This shaft carries one end of a mill drum and brings in the torque. Distances run outward from the outer face of the drum's 10 mm end plate.

- A mild steel boss on the plate, 45 mm bore, ends at 79 mm with a 1 mm chamfer. The shaft may reach in as far as the plate's inner face, and must never work loose.
- The bearing's inner ring, 45 mm bore, occupies 146 to 203 mm, with 1 mm chamfers. It slides on from the outer end and locates the drum lengthwise.
- A coupling hub, 40.00 mm bore and 65 mm long, with a 1 mm chamfer at the drum end of its bore, ends flush with the shaft at 291 mm and must sit without play. Its key is 12 x 8 x 56 mm, centred along the hub and sunk 5 mm.
- Loads: 280 N m of torque, and 1,350 N across the shaft from the bearing, centred at 168 mm, turning at 50 rpm.
- 200 a year.

Bearing and hub slide on from the outer end, so the diameters step down outward from a 50 mm collar: 45 mm for the bearing, then 40 mm for the hub. The collar runs from 79 to 146 mm. One face seats on the boss, the other locates the bearing ring. Behind it a 45 mm seat fills the boss and ends flush with the plate's inner face.

The steel is S355, which can be welded to the boss at both ends. The 45 mm seats are turned 0.03 mm under size to slide in. The hub's seat is drawn 0.02 mm over, but must be turned to p6, 40.026 to 40.042 mm: that grips even the largest H7 bore, 40.025 mm, so the hub goes on warm and has no play.

At the boss's mouth 1,350 N x 89 mm gives 120 N m, or 13 MPa. Torsion at the 40 mm seat is 22 MPa before the keyseat's notch effect. The 1 mm corner fillets fit the neighbours' chamfers. The keyseat is milled with closed, round ends, which hold the key lengthwise.

The part in CadQuery (millimetres):

```python
"""Drive stub."""

import cadquery as cq

TRESTLE_Y = (50, 890)
JOURNAL_D = 45
COLLAR_SHORT = 22
DRUM_L = 560
DRUM_Y = 450
END_T = 10
END_INSET = 8
END_Y = DRUM_L / 2 - END_INSET
BOSS_OUT = 79
STUB_D = 50
CHAMFER, SHOULDER_R, FIT = 1, 1, 0.03
HUB_L = 65
COUPLING_Y = 1014
COUPLING_GAP = 2
SEAT_D = 40
KEY_W = 12
KEY_H = 8
KEY_L = 56
KEY_DEPTH = 5
HUB_FIT = 0.02  # the seat is drawn so much over the hub's bore: the mean grip of H7/p6, which never leaves play; fitted with the hub warm
KEY_FLOOR = SEAT_D / 2 - KEY_DEPTH
DRIVE_END = COUPLING_Y - COUPLING_GAP / 2 - DRUM_Y - END_Y
DRIVE_STEPS = [(JOURNAL_D - FIT, BOSS_OUT), (STUB_D, TRESTLE_Y[1] - COLLAR_SHORT - DRUM_Y - END_Y),
               (JOURNAL_D - FIT, DRIVE_END - HUB_L), (SEAT_D + HUB_FIT, DRIVE_END)]


def stub(steps):
    starts = [-END_T, *(end for _, end in steps)]
    body = cq.Workplane("XY")
    for start, (d, end) in zip(starts, steps):
        body = body.union(cq.Workplane("XY", origin=(0, 0, start)).circle(d / 2).extrude(end - start))

    # the root of each shoulder is on the thinner of its two steps
    roots = [(min(d, next_d) / 2, end) for (d, end), (next_d, _) in zip(steps, steps[1:])]
    return (
        body.edges("%CIRCLE")
        .filter(lambda e: any(abs(e.radius() - r) < 1e-3 and abs(e.Center().z - z) < 1e-3 for r, z in roots))
        .fillet(SHOULDER_R)
        .faces("<Z or >Z").edges()
        .chamfer(CHAMFER)
    )


def key_place(z):
    """On the floor of a keyseat that faces +x, in a shaft along z."""
    return cq.Plane(origin=(KEY_FLOOR, 0, z), xDir=(0, 0, 1), normal=(1, 0, 0))


key = cq.Workplane(key_place(DRIVE_END - HUB_L / 2)).slot2D(KEY_L, KEY_W).extrude(KEY_H)

result = stub(DRIVE_STEPS).cut(key)
```
